Two cross shafts make both sides of a lifting tool deck rise together in a floor-scrubbing robot. Design one shaft that serves in both places; 6,000 a year.

Measured from the shaft's middle, on both sides:

- It turns in polymer bushes of 10.04 mm bore, from 134 to 141 mm.
- A 3 mm steel link with a 7.00 mm square hole starts at 141.2 mm. It must not twist on the shaft or come off.
- In one of the two places a spring hook of 1.8 mm wire pulls at 123 mm with up to 45 N, and must not wander.

The links are 70 mm long. If one end of the deck takes the whole 60 N, the shaft carries 2.1 N m from side to side, and that end should lag by less than 1 mm. The shaft swings slowly through part of a turn, in splashes of detergent.

Splashes call for stainless steel, and 303 turns well from 10 mm bright bar.

The bushes set the diameter, and the twist allows it. With 2.1 N m over 282 mm, a 10 mm bar turns by 0.0078 rad, or 0.55 mm at the end of a 70 mm link.

From 117 mm outward the ends are turned to 9.96 mm, which runs freely in the bushes. Beyond 141.2 mm they are milled to a 7.04 mm square. It presses into the link by 0.04 mm, so there is no play to add to the twist. The square's diagonal is 9.96 mm, just what the journal allows.

The shaft ends 0.2 mm inside the link's outer face, so a washer under an M5 end screw clamps the link. The threads are 12 mm deep.

Grooves 2 mm wide hold the hooks at 123 mm. At their 8.4 mm root the torque makes 18 MPa of shear. Both shafts have them, so that there is only one part.

The model, in CadQuery:

```python
"""Link shaft. Its square ends are pressed into the links, so that both sides of the deck rise as one."""

import cadquery as cq

PRESS = 0.04  # interference of pressed bushes, pins and inserts

LINK_T = 3
LINK_X = 141.2
PIN_D = 10
PIN_SQUARE = 7
DECK_SPRING_X, HOOK_GROOVE = 123, (8.4, 2)  # two springs pull across the links and add 30 N to the deck's weight; diameter and width of their grooves

FAR = 400  # beyond the body, for cuts that run right through
END_THREAD, END_DRILL, END_CHAMFER = 12, 16, 0.5  # M5 in each end of a cross rod
PIN_PLAY = 0.02  # a side
LINK_SHAFT = (PIN_D, DECK_SPRING_X - 6, LINK_X + LINK_T - 0.2)


def cross_rod(d, shoulder, half):
    pin, c = PIN_D / 2 - PIN_PLAY, END_CHAMFER
    end = [(d / 2, shoulder), (pin, shoulder), (pin, half - c), (pin - c, half),
           (2.5, half), (2.5, half - END_THREAD), (2.1, half - END_THREAD), (2.1, half - END_DRILL), (0, half - END_DRILL - 1.26)]
    profile = end + [(r, -z) for r, z in reversed(end)]
    return cq.Workplane("XZ").polyline(profile).close().revolve(360, (0, 0), (0, 1))


(root, wide), side = HOOK_GROOVE, PIN_SQUARE + PRESS
shaft = cross_rod(*LINK_SHAFT)
for s in (-1, 1):
    around_square = cq.Workplane("XY").workplane(offset=s * LINK_X).circle(PIN_D).rect(side, side).extrude(s * FAR)
    groove = cq.Workplane("XY").workplane(offset=s * DECK_SPRING_X - wide / 2).circle(PIN_D).circle(root / 2).extrude(wide)
    shaft = shaft.cut(around_square).cut(groove)

result = shaft
```
